A 4.7 kg crawler robot that gets stuck is dragged out backwards by hand, with a pull of up to 150 N, and carried the same way. The handle for a gloved hand goes on the flat tail wall, which has two M4 threads 125 apart, 9 below axle height. The wall is flat for 16 above and below axle height, but for the main switch, sunk in it midway between the threads and 5 above axle height, which stops every drive and must stay in a thumb's reach. The rear tyres, 171 across, reach 43.5 behind the wall, and nothing may stand out further, or it would strike first when the robot reverses or tips. The tyres' inner faces are 194 apart. Expect mud, damp and 40 °C; 300 are needed a year.

The load is a straight pull on a loop, so the handle is a U-shaped bow printed in ASA lying flat. Each layer then contains the whole loop, and the pull runs along the layers instead of peeling them apart.

It stands 42 off the tail, 1.5 inside the tyres' reach when the robot backs into an upright wall. A reach of 43 would still clear that wall, but the tyres are round, and the grip's lower edge, 14 below axle height, would lie √(85² + 14²) = 86.1 from the rear axle, against their radius of 85.5: when the robot tips onto its tail, the handle would strike first, by 0.6. At 42 that edge lies √(84² + 14²) = 85.2 from the axle, 0.3 inside the tyres. The opening, 111 x 31, takes four gloved fingers. The grip's top lies 2 below axle height, so the middle of the main switch is 7 above it, and a thumb reaches the switch over the grip. The grip is 11 x 14 with 2 mm chamfers. With its ends taken as hinged, 150 N at mid-span gives 150 × 125/4 = 4,690 N mm over a section modulus of about 248 mm³, or 19 MPa; ASA breaks at roughly 40.

Each leg is 14 square, with an 8 mm well down its length. The M4 screw's head goes down the well and clamps a foot only 5 thick, so a short screw is enough and no head stands out at the hand.

The part in build123d (millimetres):

```python
"""Handle. The origin lies on the tail wall, midway between the two threads and so 9 below axle height; x runs across the robot, and z points rearward, away from the wall."""

from build123d import *

HOUSING_SLOT = 8
HANDLE_X = 62.5
HANDLE_REACH = 42  # keeps the grip's lower edge inside the round of the tyres
HANDLE_BAR = 14
HANDLE_GRIP = 11
HANDLE_FOOT = 5
DOWN = (Align.CENTER, Align.CENTER, Align.MAX)
SIDES = (-1, 1)
CLEARANCE = {2: 2.4, 2.5: 2.9, 3: 3.4, 4: 4.5}


def both(points):
    """Points (x, ...) on both sides of the robot."""
    return [(side * x, *rest) for x, *rest in points for side in SIDES]


def upright(points, z):
    return [Pos(x, y, z) for x, y in points]


def bore(places, d, depth, lead_in=0):
    """Holes that go down from their places."""
    with Locations(*places):
        Cylinder(d / 2, depth, align=DOWN, mode=Mode.SUBTRACT)
        if lead_in:
            Cone(d / 2, d / 2 + lead_in, lead_in, align=DOWN, mode=Mode.SUBTRACT)


with BuildPart() as handle:
    with BuildSketch(Plane.XZ):
        RectangleRounded(2 * HANDLE_X + HANDLE_BAR, 2 * HANDLE_REACH, 14)
        RectangleRounded(2 * HANDLE_X - HANDLE_BAR, 2 * (HANDLE_REACH - HANDLE_GRIP), 7, mode=Mode.SUBTRACT)
    extrude(amount=HANDLE_BAR / 2, both=True)
    chamfer([e for face in handle.faces().filter_by(Axis.Y) for e in face.edges()], 2)
    split(bisect_by=Plane.XY)
    bore(upright(both([(HANDLE_X, 0)]), HANDLE_REACH), CLEARANCE[4], HANDLE_REACH)
    bore(upright(both([(HANDLE_X, 0)]), HANDLE_REACH), HOUSING_SLOT, HANDLE_REACH - HANDLE_FOOT)

result = handle.part
```
